Please design the earth terminal for a distribution cabinet. It collects the protective wires of up to twelve circuits and one feeder, each up to 70 mm² copper, about 11 mm over the strands. The installer pushes them in from the cabinet's front and clamps each one separately.

It stands on the cabinet's bottom wall, 1.9 mm steel left bare at the contact. Two 9 mm holes in that wall, 88.9 mm apart, take M8 bolts. Measured from midway between them there is 200 mm free on each side, and well over 100 mm above the wall. In a fault it carries earth current until the upstream protection clears, so no section may conduct worse than the 70 mm² feeder wire. It sees damp air, and copper wires must not corrode it. We need 2,000 a year at low cost.

Thirteen separate clamps in a row suggest a square bar with a cross hole for each wire and a set screw over it. Aluminium 6061-T6 costs less than copper and takes threads well; tin keeps it compatible with copper wires. The bar is sawn, drilled and tapped, and needs no die.

It is 25.4 mm square and 350 mm long. The 13 mm wire holes lie 3.2 mm below the middle, which leaves about 9.4 mm of thread for each M10 screw. They stand 22 mm apart, with wider gaps where the two 9 mm bolt holes pass at ±44.45 mm.

The weakest section is through a wire hole and its screw: 645 − 330 − 94 = 221 mm². At 43% of copper's conductivity that equals 95 mm² of copper, more than the 70 mm² asked.

The model, in FreeCAD:

```python
"""Earth bar. The origin is its middle, 12.7 mm above the wall and midway between the bolts; +z points away from the wall, -y to the cabinet's front."""

import FreeCAD as App
import Part
from FreeCAD import Vector

EARTH_WAYS_XS = [0, *(s * x for s in (-1, 1) for x in (22, *range(72, 161, 22)))]
EARTH_WAYS_BORE = 13
EARTH_WAYS_SCREW = 10
EARTH_BOLT_X = 44.45
EARTH_BAR_W = 25.4
EARTH_BAR_XS = (-175, 175)
EARTH_BAR_BOLT_XS = (-EARTH_BOLT_X, EARTH_BOLT_X)
CLEAR = {2.9: 3.2, 3.5: 4, 4.2: 4.5, 5: 5.5, 6: 7, 8: 9, 12: 14}  # the hole for a screw that passes through folded sheet or a bar
Y, Z = Vector(0, 1, 0), Vector(0, 0, 1)


def holes(points, d, way, depth):
    return [Part.makeCylinder(d / 2, depth, Vector(*point), way) for point in points]


w = EARTH_BAR_W
part = Part.makeBox(EARTH_BAR_XS[1] - EARTH_BAR_XS[0], w, w, Vector(EARTH_BAR_XS[0], -w / 2, -w / 2))
part = part.cut(holes([(x, -w / 2, -w / 8) for x in EARTH_WAYS_XS], EARTH_WAYS_BORE, Y, w))
part = part.cut(holes([(x, 0, w / 2) for x in EARTH_WAYS_XS], EARTH_WAYS_SCREW, Z * -1, w * 5 / 8))
part = part.cut(holes([(x, 0, w / 2) for x in EARTH_BAR_BOLT_XS], CLEAR[8], Z * -1, w))

result = part
Part.show(result)
```
